Wanted: the piston that sucks in and pushes out food paste, in a honed stainless barrel of 70 mm bore. Product is at up to 80 C and 4.9 bar, and may be oily.

An air cylinder's rod moves it. The rod ends in a round head 40 mm across and 5.9 thick, on a 22 mm shank. Use the head's front face as datum. At full stroke there are 21 mm ahead of it before the barrel's joint. At rest the honed bore ends 6.8 mm behind it, and the shank is free as far back as 50 mm. Thrust reaches 1870 N; on the way back the paste's suction pulls with up to 385 N. Rod and barrel won't be perfectly in line. For washing, the piston must come off the rod without tools once the barrel is away. We make 600 a year.

PTFE suits food, oil and 80 C, and can't score the barrel. The piston is turned from a slug, 69.4 mm across and 33 long. From 20 to 80 C it grows about 0.54 mm (69.4 x 130e-6 x 60), so the 0.6 mm of clearance is needed.

Sealing is left to two O-rings of 3.5 mm cord. Their grooves are 64 mm at the root, which squeezes them 14%, and both lie ahead of the rod's head, so they never leave the honed bore.

A T slot, milled in from one side, drops over the head. It has 1 mm of side play all round, so the piston centres itself in the barrel. The thrust presses on the head's full face: 1870 N / 1257 mm² = 1.5 MPa. On the return a 7 mm lip behind the head pulls the piston, at about 0.7 MPa. Both are low for PTFE.

The part in CadQuery (millimetres):

```python
"""Piston. It drops over the rod's head, and is free to centre itself in the barrel.

z runs back from the piston's front face; the brief's datum, the front face of the rod's head, is at z = SLOT_Z.
"""

import cadquery as cq

PISTON_L, PISTON_D, PISTON_ROOT, PISTON_GROOVE, PISTON_RINGS = 33, 69.4, 64, 4.6, (6, 14.5)
PISTON_ROD_D = 22
ROD_HEAD, SLOT_Z, SLOT_H, SLOT_PLAY = 40, 20, 6, 1  # the rod's head lies in a T slot of the piston

piston = cq.Workplane("XY").circle(PISTON_D / 2).extrude(PISTON_L).faces("<Z or >Z").edges().chamfer(1)

for z in PISTON_RINGS:
    groove = (
        cq.Workplane("XY", origin=(0, 0, z - PISTON_GROOVE / 2))
        .circle(100 / 2)
        .circle(PISTON_ROOT / 2)
        .extrude(PISTON_GROOVE)
    )
    piston = piston.cut(groove)

for width, height in ((ROD_HEAD, SLOT_H), (PISTON_ROD_D, PISTON_L)):
    slot_d = width + 2 * SLOT_PLAY
    slot = (
        cq.Workplane("XY", origin=(0, -PISTON_D / 2, SLOT_Z))
        .slot2D(PISTON_D + slot_d, slot_d, 90)
        .extrude(height)
    )
    piston = piston.cut(slot)

result = piston
```
